This sliding arm sets the width of a loudspeaker cradle, two to a stand, 40,000 a year. Measured outward from the pole's axis, it runs in a square steel guide with a 17 mm bore from -50 to +50 mm, on a nylon strip 0.6 mm thick. It must travel 50 mm and stop at both ends by itself. A 6 mm locking screw stands at 39 mm; it enters from below and must press the arm up against the guide's roof. A bent steel jaw is fixed permanently on top of the outer end, its outer face at 132 mm when fully out, and a plug with a 3 mm head closes the end flush with that face. The jaw puts 75 N on the arm, up to 130 mm from the axis. The finish is black and must stand the sliding.

I choose square steel tube, 16 x 1.5 mm. It leaves 0.4 mm of height in the guide above the strip, so raw tube will not jam. At 129 mm long it keeps 50 mm in the guide when fully out, and ends level with the guide's far end when fully in.

A slot in the floor, 7 mm wide and 56 mm long, lets the screw reach the inside of the roof. Its round ends meet the 6 mm screw after 50 mm of travel, so no other stop is needed.

The slot also makes the weakest section. At the screw, 75 N on a 91 mm lever gives 6.8 N m, and on about 250 mm³ that is 27 MPa, far below the 235 MPa of mild steel.

After the jaw is welded on, both are black zinc plated. The 12 µm layer hardly changes the fit, where paint would rub off.

The part in FreeCAD (millimetres):

```python
"""Arm."""

import FreeCAD as App
import Part
from FreeCAD import Vector

KNOB_X = 39
ARM, ARM_WALL, ARM_R, ARM_L = 16, 1.5, 2, 129
ARM_TRAVEL = 50
SLOT_W = 7
OPENING = 260
JAW_T = 2
PLUG_HEAD = 3
STUD_M = 6
JAW_X = OPENING / 2 + JAW_T
SLOT_X = KNOB_X + (SLOT_W - STUD_M) / 2 - (JAW_X - PLUG_HEAD)  # inner centre, from the arm's outer end
SLOT_L = ARM_TRAVEL - (SLOT_W - STUD_M)


def make_square_bar(size, radius, start, length):
    bar = Part.makeBox(length, size, size, Vector(start, -size / 2, -size / 2))
    long_edges = [e for e in bar.Edges if abs(e.tangentAt(e.FirstParameter).x) > 0.99]
    return bar.makeFillet(radius, long_edges)


def make_square_tube(size, wall, radius, start, length):
    bore = make_square_bar(size - 2 * wall, radius - wall, start, length)
    return make_square_bar(size, radius, start, length).cut(bore)


def make_slot(x, length, width, depth):
    r = width / 2
    a, b = Vector(x, -r, 0), Vector(x + length, -r, 0)
    c, d = Vector(x + length, r, 0), Vector(x, r, 0)
    outline = Part.Wire([
        Part.LineSegment(a, b).toShape(),
        Part.Arc(b, Vector(x + length + r, 0, 0), c).toShape(),
        Part.LineSegment(c, d).toShape(),
        Part.Arc(d, Vector(x - r, 0, 0), a).toShape(),
    ])
    return Part.Face(outline).extrude(Vector(0, 0, -depth))


slot = make_slot(SLOT_X, SLOT_L, SLOT_W, ARM)
arm = make_square_tube(ARM, ARM_WALL, ARM_R, -ARM_L, ARM_L).cut(slot)

result = arm
Part.show(result)
```
